This is the fixed tube between a robot's elbow and its wrist reducer. Drive shafts turn inside it.

Distances are from the elbow axis, along the tube's axis.

- Elbow: an iron face 300 mm across at 255, with a pilot bore of 254, 14 deep, an O-ring groove 262.4 across at the bore's mouth, and sixteen M10 threads on a 278 mm circle.
- Wrist reducer: a seat at 938, a spigot 210 across reaching back to 914, and sixteen M8 screws on a 242 mm circle.
- Outer shaft: 50 mm across. Its rear bearing, 75 × 16, lies between 245 and 261.
- A seal holder, 128 across and 14 long, ends at 880.
- Customers' equipment: at 422.5, 592.5 and 762.5, two M10 threads 45 apart, 82 mm above the axis.
- Bending is at most 11,000 N m, torsion 3,000.
- It hangs far out on the arm, so mass matters.
- Quantity: 3,000 a year.

Mass far out on the arm loads every joint behind it, so the tube is A356, heat-treated to T6. At 3,000 a year a sand casting round one core gives flange, tube and bell in one piece.

The tube is 146 mm across with a 120 mm bore. Its section modulus is 166,000 mm³, so 11,000 N m gives 66 MPa. The wall is 13 mm, and the ends widen in large radii to a 300 mm flange and a 260 mm bell.

The rear flange is 23 mm thick and faced on both sides. Sixteen M10 screws sit on hardened washers, because bare heads would mark aluminium. Under a washer, 30 kN on 219 mm² is 137 MPa. T6 yields at 165 MPa, but the metal as cast at about 85, so the heat treatment can't be left out. Two 10 mm dowels on the 278 mm circle carry the torsion, 3,000 / 0.278 = 10.8 kN each. They are reamed together with the elbow.

Spigot and shaft bearing seat are cut from the same side, so they run true. The spigot is 253.8 mm across and has 0.2 mm of play in the elbow's bore, so it doesn't centre the tube: a mandrel lines up the bearing seats of elbow and tube before the dowel holes are reamed. Three raised pads give the equipment threads their depth.

The model, in CadQuery:

```python
"""Forearm."""

import math
import cadquery as cq

DRAFT = 1.5
LEAD_IN = 0.5
RUN_IN = 0.3  # a cut begins this far outside its face
EASY = 0.03  # on the diameter of a housing into which a bearing slides, G7
PITCH = {8: 1.25, 10: 1.5}
CLEAR = {10: 11}


def outline(corners, plane="XY", origin=(0, 0, 0)):
    """A closed profile through corners (u, v) or (u, v, radius)."""
    points = [cq.Vector(*corner[:2]) for corner in corners]
    turns = []
    for k, corner in enumerate(corners):
        here, radius = points[k], corner[2] if len(corner) > 2 else 0
        if not radius:
            turns.append([here])
            continue
        back, on = (points[k - 1] - here).normalized(), (points[(k + 1) % len(points)] - here).normalized()
        half = math.acos(back.dot(on)) / 2
        crown = here + (back + on).normalized() * (radius / math.sin(half) - radius)
        turns.append([here + back * (radius / math.tan(half)), crown, here + on * (radius / math.tan(half))])
    profile = cq.Workplane(plane, origin=origin).moveTo(turns[0][0].x, turns[0][0].y)
    for k, turn in enumerate(turns):
        if k:
            profile = profile.lineTo(turn[0].x, turn[0].y)
        if len(turn) == 3:
            profile = profile.threePointArc(turn[1].toTuple()[:2], turn[2].toTuple()[:2])
    return profile.close()


def spin(profile):
    """Revolves a half section, (x, radius) or (x, radius, fillet), about the X axis."""
    return outline(profile).revolve(360, (0, 0, 0), (1, 0, 0))


def seat(d, start, end):
    """A bore that fits, with a lead-in at its start."""
    r, out = d / 2, math.copysign(1, start - end)
    mouth = start + out * RUN_IN
    return spin([(mouth, 0), (mouth, r + LEAD_IN + RUN_IN), (start - out * LEAD_IN, r), (end, r), (end, 0)])


def tapped(spots, d, depth):
    """Threaded holes, with the drilled holes under them, at the places on a workplane that looks out of the part."""
    pilot = round(d - PITCH[d] + 0.01, 1)
    threads = spots.circle(d / 2).extrude(-depth)
    return threads.union(spots.circle(pilot / 2).extrude(-depth - 3 * PITCH[d]))


FOREARM_X = 255
J4_CASE_X = 938
GEAR_CASE_D = 250
J4_SPIGOT_D = 210
FOREARM_PCD, J4_CASE_PCD = 278, 242
FOREARM_FLANGE_R = 150
TUBE_R, TUBE_BORE_R, BELL_R, FOREARM_HEADS_X = 73, 60, 130, 278
FOREARM_PADS, PAD_TOP = (422.5, 592.5, 762.5), 82
PAD_HOLES = (-22.5, 22.5)
FOREARM_BEARING_X, J4_SEAL_X, J4_GREASE_X, J4_GREASE_Y = FOREARM_X - 10, 880, 894, -120
SEAL_HOLDER_D = 128

# outside, with the rear flange and spigot and the seat of the washers
spigot_r = (GEAR_CASE_D + 3.8) / 2
washers_r = (FOREARM_PCD - 24) / 2  # 137 MPa under a screw's 30 kN
forearm = spin([
    (FOREARM_BEARING_X, 0), (FOREARM_BEARING_X, spigot_r - LEAD_IN), (FOREARM_BEARING_X + LEAD_IN, spigot_r),
    (FOREARM_X, spigot_r), (FOREARM_X, FOREARM_FLANGE_R), (FOREARM_HEADS_X, FOREARM_FLANGE_R),
    (FOREARM_HEADS_X, washers_r), (FOREARM_HEADS_X + 3, washers_r), (FOREARM_HEADS_X + 3, 112, 20),
    (306, 80, 40), (368, 78, 8), (378, TUBE_R, 8), (826, TUBE_R, 8), (834, 78, 8), (866, 78, 20),
    (900, 116, 12), (908, 118, 3), (909, BELL_R, 4), (J4_CASE_X, BELL_R), (J4_CASE_X, 0),
])

# equipment pads
for x in FOREARM_PADS:
    pad = outline([(-17, -38, 15), (17, -38, 15), (17, 38, 15), (-17, 38, 15)], origin=(x, 0, 50))
    forearm = forearm.union(pad.extrude(PAD_TOP - 50, taper=DRAFT))

# the flats along both sides
flats = outline(
    [(74, -20, 5), (75, 0), (74, 20, 5), (60, 26), (-60, 26), (-74, 20, 5), (-75, 0), (-74, -20, 5), (-60, -26), (60, -26)],
    "YZ", (385, 0, 0),
).extrude(820 - 385)
forearm = forearm.union(flats)

# a cast boss for the J4 grease inlet, 22 across at its face
foot = 22 / 2 + (-90 - J4_GREASE_Y) * math.tan(math.radians(2 * DRAFT))
boss = outline(
    [(0, -90), (foot, -90), (22 / 2, J4_GREASE_Y, 3), (0, J4_GREASE_Y)], origin=(J4_GREASE_X, 0, 0)
).revolve(360, (0, 0, 0), (0, 1, 0))
forearm = forearm.union(boss)

# core
core = spin([
    (215, 0), (215, 33), (267, 33, 3), (268, TUBE_BORE_R, 6), (J4_SEAL_X, TUBE_BORE_R, 3),
    (J4_SEAL_X, 76, 6), (908, 100, 6), (970, 101), (970, 0),
])
forearm = forearm.cut(core)

# J4 shaft bearing, J4 spigot bore
forearm = forearm.cut(seat(75 + EASY, FOREARM_BEARING_X, FOREARM_BEARING_X + 16))
forearm = forearm.cut(seat(J4_SPIGOT_D, J4_CASE_X, J4_CASE_X - 26))
# seal holder: keeps the J4 reducer's grease out of the tube
forearm = forearm.cut(seat(SEAL_HOLDER_D, J4_SEAL_X, J4_SEAL_X - 14))

# for the table screws, and plugged for good
plugs = cq.Workplane("YZ", origin=(FOREARM_BEARING_X, 0, 0)).polarArray(96 / 2, 30, 360, 6).circle(8 / 2).extrude(26)
forearm = forearm.cut(plugs)

# flange bolts, and the dowels that carry J4's torque
flange = cq.Workplane("YZ", origin=(FOREARM_X, 0, 0))
flange_depth = FOREARM_HEADS_X + 3 - FOREARM_X
bolts = flange.polarArray(FOREARM_PCD / 2, 180 / 16, 360, 16).circle(CLEAR[10] / 2).extrude(flange_depth)
dowels = flange.polarArray(FOREARM_PCD / 2, 90, 360, 2).circle(10 / 2).extrude(flange_depth)
forearm = forearm.cut(bolts).cut(dowels)

# J4 case bolts
case_face = cq.Workplane("YZ", origin=(J4_CASE_X, 0, 0))
forearm = forearm.cut(tapped(case_face.polarArray(J4_CASE_PCD / 2, 180 / 16, 360, 16), 8, 21))

# J4 grease inlet and grease way
grease_face = cq.Workplane("XZ", origin=(J4_GREASE_X, J4_GREASE_Y, 0))
forearm = forearm.cut(tapped(grease_face.pushPoints([(0, 0)]), 10, 12))
forearm = forearm.cut(grease_face.circle(6 / 2).extrude(J4_GREASE_Y + 74))

# one of two witness marks that line up across a joint at its zero, where the encoder's count is set
zero_mark = cq.Workplane("XY", origin=(J4_CASE_X - 7, 0, BELL_R - 3)).circle(4 / 2).extrude(3 + RUN_IN)
forearm = forearm.cut(zero_mark)

# equipment holes
pad_face = cq.Workplane("XY", origin=(0, 0, PAD_TOP))
forearm = forearm.cut(tapped(pad_face.pushPoints([(x, y) for x in FOREARM_PADS for y in PAD_HOLES]), 10, 15))

result = forearm
```
